- Holds an air tank and three valves behind the turret of a pneumatic arm.
- Datum: the turret's flat back at x = 0, at the height of the tank's middle, z = 0. The tank side is negative x.
- Tank: about 7 kg, centred at x = -225. Its upright fin has two M8 clearance holes at x = -111, z = ±140.
- Valves: about 3 kg together, on one face. Each has two M6 threads in its back, 34 mm apart and centred on x = -50, at z = 140, -5 and -185.
- The turret's back ends at z = 150.
- The turret turns and stops by hand.
- Sixty a year, painted, indoors.

Tank and valves can share one upright plate standing out from the turret's back. The tank's 7 kg at 225 mm is only 15 N m, and it acts in the plane of the plate, where a 380 mm welded edge takes it easily.

The plate is 8 mm S355, laser-cut. It reaches 129 mm out, 18 mm beyond the centres of the tank's screws. Those two holes are tapped M8, so the fin screws on without a nut. The six valve holes are plain 6.6 mm: M6 screws come from behind into the valves' own threads, and the valve faces stay free for hoses.

The lower edge slopes up from the weld. The free corners are rounded at 10 mm. Holes are drilled and tapped before the plate is welded and painted.

CAD program (build123d, mm):

```python
"""Valve plate. From the turret's back at the height of the tank's middle. Drawn flat: y is the brief's z, and z runs through the thickness."""

import math
from build123d import *

OFFSET = 800
CLEAR = {5: 5.5, 6: 6.6, 8: 9, 10: 11, 12: 13.5, 16: 17.5}  # ISO 273, medium
TURRET_HALF = 105
TURRET_TOP = 3095
WEB_T = 8
TURRET_BACK = OFFSET - TURRET_HALF
VALVE_X = 645
VALVE_HOLES = 34
PILOT_Z, BLOCK_Z, RELAY_Z = 3085, 2940, 2760
TANK_X = 470
TANK_Z = 2945
TANK_FOOT = 114
TANK_HOLES = 280
CUT = Mode.SUBTRACT
SIDES = (-1, 1)


def outline(*corners):
    """A face round (x, y) corners and (x, y, radius) circles, anticlockwise; a negative radius is a hollow corner."""
    rounds = [(Vector(c[0], c[1]), c[2] if len(c) > 2 else 0) for c in corners]
    lines = []
    for (a, ra), (b, rb) in zip(rounds, rounds[1:] + rounds[:1]):
        normal = (b - a).normalized().rotate(Axis.Z, -math.degrees(math.acos((ra - rb) / (b - a).length)))
        lines.append((a + normal * ra, b + normal * rb))
    edges = []
    for (p, q), (start, end) in zip(lines[-1:] + lines, lines):
        if (q - start).length > 1e-6:
            edges.append(Edge.make_tangent_arc(q, (q - p).normalized(), start))
        edges.append(Edge.make_line(start, end))
    return Face(Wire(edges))


def holes(d, *spots):
    with Locations(*spots):
        Circle(d / 2, mode=CUT)


foot = TANK_X + TANK_FOOT - TURRET_BACK
with BuildPart() as plate:
    with BuildSketch():
        add(outline((0, -230), (0, TURRET_TOP - TANK_Z), (-22, 155, 10), (foot - 8, 155, 10), (foot - 8, -200, 10)))
        holes(8, *[(foot, side * TANK_HOLES / 2) for side in SIDES])
        holes(CLEAR[6], *[(VALVE_X - TURRET_BACK + side * VALVE_HOLES / 2, z - TANK_Z) for z in (PILOT_Z, BLOCK_Z, RELAY_Z) for side in SIDES])
    extrude(amount=WEB_T)

result = plate.part
```
